In each joint of a desktop arm, this fixed hub sits on the motor plate and carries the lower bearing. The plate's face is z = 0, with a Ø13 hole through it.

The bearing is 45 × 58 × 7 and stands from z = 0.8 to 7.8; its inner ring is Ø49 outside, and the outer one turns. Six brass sleeves, Ø5, stand through the hub on Ø30.5, first at 30°. Three of their feet locate in the plate, so this hub must set their pattern and nothing else may centre it. Screws through the sleeves draw it down.

A Ø8.4 shaft turns in the middle; towards z = 7.8 it widens and sweeps a radius of 5.4. Six posts from the part above rest on the top at z = 7.8, at radius 16 to 20.

A blocked arm loads the bearing with 700 N sideways and a sleeve with 300. We build 600 a year.

The sleeves' pattern matters most, so all six holes are in this one print, Ø4.97 for a light press on Ø5. The pilot that enters the plate is only Ø12.4: with 0.3 mm of room a side it guides the hub in and leaves the centring to the sleeves.

The hub is Ø45 with nine crush ribs for the bearing, because a plain printed diameter would come out loose or too tight. At 700 N the seat sees 700 / (45 × 7) = 2.2 MPa, easy for PLA. A foot 0.8 thick and Ø48.4 wide carries the inner ring and stays inside its edge, so it cannot rub on the turning one.

The bore is Ø9.6 round the shaft and opens to Ø13 at the top, which clears the widening part by 1 mm. The top is flat at z = 7.8, as a seat for the posts. It is also the face on the printer's bed, so it comes out true. That way up the foot juts out 1.7 mm over air, just where the bearing sits, so it is printed on a ring of support, and the ledge is cleaned flat before the bearing goes on.

The model, in build123d:

```python
"""Inner support."""

import math
from build123d import *

LEAD_IN = 0.4
PRESS = 0.06  # interference of plain printed seats, on the diameter, and half of it in the sleeves' holes; set by a test print, and what sits in them lies between shoulders
RIBS, RIB_D, RIB_H = 9, 1.6, 0.2  # crush ribs take up the printer's scatter in the pressed seats that carry a link
PLATE_HOLE_D = 13
PINS, PIN_PCD, PIN_START = 6, 30.5, 30
DISC_EDGE = 0.25  # lead-in of the sleeves' holes, at both ends
SLEEVE_D = 5
SEAT_ROOM = 0.6  # round the pilot and the sleeves' feet in the plate, where every other seat is a radial slot
LOWER_BEARING = (45, 58, 7)
FOOT_T, FOOT_D, HUB_BORE_D, HUB_PILOT_H, HUB_NECK_D = 0.8, 48.4, 13, 2.5, 9.6  # inner support
TEETH_Z = FOOT_T + LOWER_BEARING[2]


def polar(radius, angle):
    return radius * math.cos(math.radians(angle)), radius * math.sin(math.radians(angle))


PIN_AT = [polar(PIN_PCD / 2, PIN_START + 360 / PINS * k) for k in range(PINS)]


def turned(*outline):
    """A body of revolution about z, from (radius, height) corners."""
    with BuildPart() as body:
        with BuildSketch(Plane.XZ):
            Polygon(*outline, align=None)
        revolve(axis=Axis.Z)
    return body.part


def crush_ribs(d, low, high, in_bore, count=RIBS, proud=RIB_H):
    """Ribs that stand proud of a seat of that diameter, and taper off at both ends."""
    rib, back = RIB_D / 2, (RIB_D / 2 - proud) * (1 if in_bore else -1)
    with BuildPart() as ribs:
        with PolarLocations(d / 2 + back, count):
            add(turned((0, low + 0.5), (rib / 2, low + 0.5), (rib, low + 1.5), (rib, high - 1.5), (rib / 2, high - 0.5), (0, high - 0.5)))
    return ribs.part


def through_hole(d, length, edge):
    """A hole up from z = 0, with a lead-in at both ends."""
    return turned((0, 0), (d / 2 + edge, 0), (d / 2, edge), (d / 2, length - edge), (d / 2 + edge, length), (0, length))


hub, pilot, bore, neck = LOWER_BEARING[0] / 2, (PLATE_HOLE_D - SEAT_ROOM) / 2, HUB_BORE_D / 2, HUB_NECK_D / 2
with BuildPart() as support:
    add(turned((neck, -HUB_PILOT_H), (pilot - LEAD_IN, -HUB_PILOT_H), (pilot, LEAD_IN - HUB_PILOT_H), (pilot, 0), (FOOT_D / 2, 0), (FOOT_D / 2, FOOT_T), (hub, FOOT_T),
               (hub, TEETH_Z - LEAD_IN), (hub - LEAD_IN, TEETH_Z), (bore, TEETH_Z), (bore, TEETH_Z - 1), (neck, TEETH_Z - 2 - bore + neck)))
    add(crush_ribs(LOWER_BEARING[0], FOOT_T, TEETH_Z, in_bore=False))
    with Locations(*PIN_AT):
        add(through_hole(SLEEVE_D - PRESS / 2, TEETH_Z, DISC_EDGE), mode=Mode.SUBTRACT)

result = support.part
```
